The forearm of a welding robot rolls in one crossed roller bearing. This part holds the bearing's outer ring in its housing and carries the seal in front of it. Lengths count forward from the bearing's front face.

- Bearing: 70 x 100 x 13 mm, split outer ring, which must be clamped.
- Housing: Ø140 outside, bore Ø100 H7, end face at 1.7 mm.
- Eight M6 screws on Ø127, the first at 22.5°, pass through part and housing. Their heads are 6 mm high.
- Seal: 80 x 100 x 10 mm, running on a Ø80 hub.
- The hub's Ø136 flange turns in front, with its rear face at 28 mm. Nothing may touch it.
- A Ø5 gauge pin marks the axis's zero, 60.5 mm above centre.
- The bearing carries a tilting moment of 850 N m.
- Grease inside, IP54 outside; 300 a year.

Everything here is round about one axis, so the ring is turned from 6061 tube and then drilled in a jig. Aluminium saves mass on the arm, and the load is modest: 4 x 850 / (8 x 0.127) = 3.3 kN on the worst screw.

A spigot 2 mm long enters the housing's bore and presses the bearing. The housing stands only 1.7 mm past the bearing, so 0.3 mm stays open under the flange. The screws therefore press on the bearing, and hold the housing through it. The ring is bedded in flange sealant, which fills this gap round the spigot and the screws: left dry, it would let water in and grease out.

The ring is 20 mm long: 10 mm for the seal's seat and 10 mm of solid lip behind it. With 6 mm screw heads it ends at 26 mm, 2 mm short of the turning flange. The lip's Ø90 bore clears the hub by 5 mm all round and still covers the rim of the outer ring. A reamed Ø5 hole, 10 mm deep, takes the gauge pin.

The part in OpenSCAD (millimetres):

```openscad
// J4 clamp ring.

$fn = 96;

FIT = 0.03;  // play of a pilot or dowel
SMALL_ZERO_D = 5;
CLEAR_6 = 6.6;
SEAL_80 = [80, 100, 10];
J4_BEARING = [70, 100, 13];
NECK_D = 140;
J4_RING_L = 20;
J4_RING_PILOT = 2;
J4_CIRCLE = 127;
J4_SHOULDER_D = 92;
TUBE_BACK_CIRCLE = 121;
ZERO_DEPTH = 10;
edge = 0.5;  // chamfer of the outer corners
eps = 0.5;

// The turned piece, about z.
module lathed() {
    pilot_r = (J4_BEARING[1] - FIT) / 2;
    neck_r = NECK_D / 2;
    bore_r = (J4_SHOULDER_D - 2) / 2;
    seal_r = SEAL_80[1] / 2;
    seat_z = J4_RING_L - SEAL_80[2];

    rotate_extrude($fn = 360)
        polygon([
            // outside
            [pilot_r - edge, 0],
            [pilot_r, edge],
            [pilot_r, J4_RING_PILOT],
            [neck_r - edge, J4_RING_PILOT],
            [neck_r, J4_RING_PILOT + edge],
            [neck_r, J4_RING_L - edge],
            [neck_r - edge, J4_RING_L],
            // inside
            [seal_r + edge, J4_RING_L],
            [seal_r, J4_RING_L - edge],
            [seal_r, seat_z],
            [bore_r + edge, seat_z],
            [bore_r, seat_z - edge],
            [bore_r, edge],
            [bore_r + edge, 0]
        ]);
}

// A reamed hole down from z = 0, with the deeper hole of the drill that goes first.
module reamed(d, depth) {
    drill_d = d - 0.15;
    drill_depth = depth + 0.5;

    rotate_extrude()
        polygon([
            [0, -drill_depth - 0.3 * drill_d],
            [drill_d / 2, -drill_depth],
            [drill_d / 2, -depth],
            [d / 2, -depth],
            [d / 2, eps],
            [0, eps]
        ]);
}

difference() {
    lathed();

    // screw holes
    for (k = [0 : 7])
        rotate([0, 0, 22.5 + 45 * k])
            translate([J4_CIRCLE / 2, 0, -eps])
                cylinder(d = CLEAR_6, h = J4_RING_L + 2 * eps);

    // zero hole
    translate([0, TUBE_BACK_CIRCLE / 2, J4_RING_L])
        reamed(SMALL_ZERO_D, ZERO_DEPTH);
}
```
